This lever locks a pluggable module into its cage and lets it go. Sizes in mm from its pivot axis, which lies 0.575 below the module's underside.
- Bearings: two hooks of 1.5 bore, open in front, starting 4.0 each side of the middle.
- Post: square face 3.9 behind the axis, 2.6 wide, 2.65 long, 0.65 below the underside at rest. The cage pushes this face rearward with 90 N; its tongue must ride over the post from behind.
- Release: a 0.8 wire crank, 1.35 throw, about an axle 5.2 ahead and 0.425 above; it starts pointing forward and swings down 95°. Stops stand 1.2 off the middle. The post must then clear the underside.
- Return: a 1.5 diameter coil, 5.8 behind, its end 1.475 above, 0.6 to 1.4 N.
- Two fibre plugs, 1.78 apart, have their undersides 2.24 above.
- 300,000 a year.

Post, pivots and lever arm in one small solid suit die-cast zinc, parted through the pivots and barrel plated with nickel.

The pivots are 1.35 mm thick and bear 0.9 mm into each hook. At 45 N each they see 45 × 0.55 / 0.24 mm³ = 102 MPa, against about 220 yield. The pull acts 0.25 mm above the pivot axis and so turns the post outward, further into lock.

In front, a flat paddle 2.0 mm wide fits between the stops and lies under the crank for its whole sweep. The full swing tilts the lever 15° and brings the post 0.36 mm inside the underside.

The tail is 3.8 mm wide but thins toward its end, so that when tilted it passes about 0.1 mm under the plugs. A spine 1.2 mm wide rises between them to stiffen it. A toe behind carries the spring, and the post's rear is ramped and pointed for the tongue.

The part in CadQuery (millimetres):

```python
"""Latch rocker. The lever that draws the latch post in.

x runs rearward from the module's stop, z up from its underside; the pivot axis lies at x = -1.4, z = -0.575."""

import cadquery as cq

POST_X, POST_L, POST_W, POST_H = 2.5, 2.65, 2.6, 0.65  # latch post
SHEET = 0.2
PLAY = 0.05
GAP = 0.1
BODY_Z0 = SHEET + PLAY
HOOK_Y = 4.0
HOOK_R = 0.75
PIVOT_X = -1.4
PIVOT_D = 1.35
PIVOT_END = 4.9
ARM_W, ARM_Z, HUB_X, NECK_X = 2.0, (-1.5, 0.05), (-3.0, -0.3), (-2.0, -0.6)
TAIL_X, TAIL_END, TAIL_W, TAIL_Z, POST_LAND, POST_TIP_W = 0.1, 3.0, 3.8, (0.05, 1.3), 0.7, 0.8
TAIL_END_Z, SPINE_W = 0.45, 1.2  # the tilted tail stays under the plugs, and its spine rises between them
TOE_W = 2.2
SPRING_X = 4.4
SPRING_Z = 0.9
SPRING_BORE = 1.8
WIRE = 0.8
AXLE_X = -6.6
THROW = 1.35
PIVOT_Z, AXLE_Z = BODY_Z0 - 2 * HOOK_R + PIVOT_D / 2, BODY_Z0 - WIRE / 2


def about(middle, size):
    return middle - size / 2, middle + size / 2


def outline(plane, *points):
    """A polygon on a plane."""
    return cq.Workplane(plane).polyline(points).close()


(low, high), (under, over) = ARM_Z, TAIL_Z
(front, wall), paddle = about(AXLE_X, 2 * (THROW + WIRE / 2 + 2 * GAP)), AXLE_Z - WIRE / 2
heel, land, tip = (HUB_X[1], PIVOT_Z - PIVOT_D / 2), POST_X + POST_LAND, POST_X + POST_L

# Arm, with the paddle that the crank slides on
arm = outline(
    "XZ", (front, low), (HUB_X[0], low), (HUB_X[0], high), (wall, high), (wall, paddle), (front, paddle)
).extrude(ARM_W / 2, both=True)

# Hub, pivots, tail with its spine, and the toe that the spring stands on
hub = outline(
    "XZ", (HUB_X[0], low), (PIVOT_X, low), heel, (HUB_X[1], AXLE_Z), (PIVOT_X, high), (HUB_X[0], high)
).extrude(HOOK_Y - GAP, both=True)
pivots = cq.Workplane("XZ").center(PIVOT_X, PIVOT_Z).circle(PIVOT_D / 2).extrude(PIVOT_END, both=True)
tail = outline(
    "XZ", heel, (TAIL_X, under), (TAIL_END, under), (TAIL_END, TAIL_END_Z), (NECK_X[1], over), (NECK_X[0], high)
).extrude(TAIL_W / 2, both=True)
step = SPRING_X - SPRING_BORE / 2
spine = outline(
    "XZ", (TAIL_X, under), (step, under), (step, over), (NECK_X[1], over)
).extrude(SPINE_W / 2, both=True)
toe = outline(
    "XZ", (TAIL_END, under), (tip, under), (tip, SPRING_Z), (step, SPRING_Z), (step, TAIL_END_Z), (TAIL_END, TAIL_END_Z)
).extrude(TOE_W / 2, both=True)

# Latch post of SFF-8432: square in front, pointed and ramped behind
half = [(POST_X, POST_W / 2), (land, POST_W / 2), (tip, POST_TIP_W / 2)]
post = outline(
    cq.Plane.XY(origin=(0, 0, under)), *[(x, -y) for x, y in half], *reversed(half)
).extrude(-POST_H - under)
ramp = outline("XZ", (land, -POST_H), (tip, -POST_H), (tip, under)).extrude(POST_W, both=True)

result = arm.union(hub).union(pivots).union(tail).union(spine).union(toe).union(post).cut(ramp)
```
